First gear of a toy gearbox, fixed on the motor's shaft. Distances are measured back from the shaft's end.

- The shaft is 2 mm across, with a straight knurl over its last 4 mm; the knurl's crests measure 2.15 mm.
- It drives a nylon gear of 34 teeth, module 0.5, 20 degree pressure angle, profile shift -0.3, at 11.5 mm centres. Its teeth are 0.08 mm longer than standard, so it measures 17.86 mm over the tips. That gear's teeth lie from 0.1 to 2.2 mm back.
- The motor is already in the case when this gear goes on, from the shaft's free end. It enters an 8.2 mm hole, which narrows to 6.1 mm at 4.0 mm back.
- Speed is up to 6,200 rpm on the 9 V battery and about 10,000 rpm on a 12 V adapter. With the wheel held, torque is 3.1 N mm on the battery and 4.9 N mm on the adapter, until the motor's fuse trips.
- 10,000 are needed each year, and they must never slip on the shaft.

The centres and the mate leave 12 teeth: 0.5 x (12 + 34) / 2 = 11.5 mm. Twelve unshifted teeth would be undercut at the root. A shift of +0.3 just avoids that (17 - 12 over 17 is 0.29) and balances the mate's -0.3.

Acetal suits a small fast gear running against nylon, and it is tough enough for a press fit. The bore is 1.95 mm, so the knurl's crests bite 0.1 mm a side and carry the torque without glue. About 1.5 mm of material remains between bore and tooth root.

I make it 3.6 mm long. It covers the mate's full width, grips nearly all of the knurl and stays 0.4 mm off the step in the case. A 0.3 mm lead-in at the motor end starts it straight on the shaft.

At 4.9 N mm the tooth force is 4.9 / 3 = 1.6 N, which is small for these teeth. It is injection moulded.

The model, in CadQuery:

```python
"""Pinion, about the z axis. The shaft's free end is at z = 4, and the motor lies toward -z."""

from math import acos, cos, pi, radians, sin, tan
import cadquery as cq

MODULE, SHIFT, BACKLASH = 0.5, 0.3, 0.12
LONG_TIPS = 0.08  # the mate's teeth reach this much further, and this gear's roots are as much deeper: the contact ratio is 1.6, and 1.3 with all play taken up
MOTOR_TEETH = 12
PINION_Z = (0.4, 4)
ROTOR_SHAFT_D = 2


def polar(r, angle):
    return r * cos(angle), r * sin(angle)


def teeth(count, shift, phase=0):
    """Involute spur teeth of 20 degrees; at phase 0 a tooth points along +x."""
    pitch_r, pressure = MODULE * count / 2, radians(20)
    longer, deeper = (LONG_TIPS, 0) if shift < 0 else (0, LONG_TIPS)
    base, tip, root = pitch_r * cos(pressure), pitch_r + MODULE * (1 + shift) + longer, pitch_r - MODULE * (1.25 - shift) - deeper
    thick = MODULE * (pi / 2 + 2 * shift * tan(pressure)) - BACKLASH / 2

    def half(r):
        angle = acos(min(base / r, 1))
        return thick / (2 * pitch_r) + tan(pressure) - pressure - tan(angle) + angle

    foot = root + MODULE / 4  # the rounded root lies below the mate's tips
    start = max(base, foot)
    middle = (start + tip) / 2
    outline = cq.Workplane("XY").moveTo(*polar(foot, 2 * pi * phase / count - half(start)))
    for k in range(count):
        here, there = (2 * pi * (k + phase + step) / count for step in (0, 1))
        if start > foot:
            outline = outline.lineTo(*polar(start, here - half(start)))
        outline = (
            outline.threePointArc(polar(middle, here - half(middle)), polar(tip, here - half(tip)))
            .threePointArc(polar(tip, here), polar(tip, here + half(tip)))
            .threePointArc(polar(middle, here + half(middle)), polar(start, here + half(start)))
        )
        if start > foot:
            outline = outline.lineTo(*polar(foot, here + half(start)))
        outline = outline.threePointArc(polar(root, (here + there) / 2), polar(foot, there - half(start)))
    return outline.close()


(foot, top), bore = PINION_Z, ROTOR_SHAFT_D - 0.05  # pressed on the knurl of the rotor's shaft
outline = teeth(MOTOR_TEETH, SHIFT)
shaft_hole = (
    cq.Workplane("XZ")
    .polyline([(0, foot), (bore / 2 + 0.3, foot), (bore / 2, foot + 0.3), (bore / 2, top), (0, top)])
    .close()
    .revolve(360, (0, 0, 0), (0, 1, 0))
)
pinion = outline.extrude(top - foot).translate((0, 0, foot)).cut(shaft_hole)

result = pinion
```
